Under a foam-bodied aircraft a flat hatch closes the mapping camera's bay. The foam can't hold screws, so the hatch needs a frame behind it. The hatch is 102 mm long, 80 mm wide and 1.5 mm thick, and lies flush in the belly. It is held by two M3 x 6 screws on its centre line, 46 mm ahead of and behind its middle.

The camera goes in and out through the frame on a mounting plate 78 mm long and 60 mm wide, with 5 mm corners. The hatch carries only its own weight, wind and brushes with grass, but it is opened often, and in wet fields. 300 a year.

The camera's plate sets the opening and the hatch sets the outside. An opening of 83 x 64 mm lets the plate through with 2.5 mm at each end and 2 mm at each side. Inside the hatch's 102 x 80 mm outline that leaves rails of 9.5 mm at the ends and 8 mm along the sides, most of it glue area on the foam.

The rails are 3 mm thick. Threads cut in plastic would wear out with frequent opening, so each end has a boss, 8 mm in diameter and 6.9 mm high, for a brass M3 insert melted into a 4 mm hole. The hole is 5.5 mm deep, and the screw reaches 4.5 mm past the hatch, so it doesn't bottom.

A flat sheet frame would need the bosses added by hand. Printed in PA12 powder, rails and bosses are one piece, and nylon isn't troubled by wet grass.

The model, in CadQuery:

```python
"""Belly frame. The origin is the middle of the hatch's outer face; x runs aft, and z up into the aircraft."""

import cadquery as cq

SIDES = (1, -1)  # aft end, forward end
BELLY_L = 102
BELLY_W = 80
BELLY_IN_L = 83
BELLY_IN_W = 64
BELLY_SCREW = 46
POST_D = 8
LID_T = 1.5
INSERT_M3 = 4
length = BELLY_L
width = BELLY_W
clear_length = BELLY_IN_L
clear_width = BELLY_IN_W
screw = BELLY_SCREW

opening = (
    cq.Workplane("XY", origin=(0, 0, LID_T))
    .rect(clear_length, clear_width)
    .extrude(3)
    .edges("|Z")
    .fillet(2)
)
frame = (
    cq.Workplane("XY", origin=(0, 0, LID_T))
    .rect(length, width)
    .extrude(3)
    .edges("|Z")
    .fillet(3)
    .cut(opening)
)

screws = [(side * screw, 0) for side in SIDES]
posts = (
    cq.Workplane("XY", origin=(0, 0, LID_T))
    .pushPoints(screws)
    .circle(POST_D / 2)
    .extrude(6.9)
)
inserts = (
    cq.Workplane("XY", origin=(0, 0, LID_T))
    .pushPoints(screws)
    .circle(INSERT_M3 / 2)
    .extrude(5.5)
)

result = frame.union(posts).cut(inserts)
```
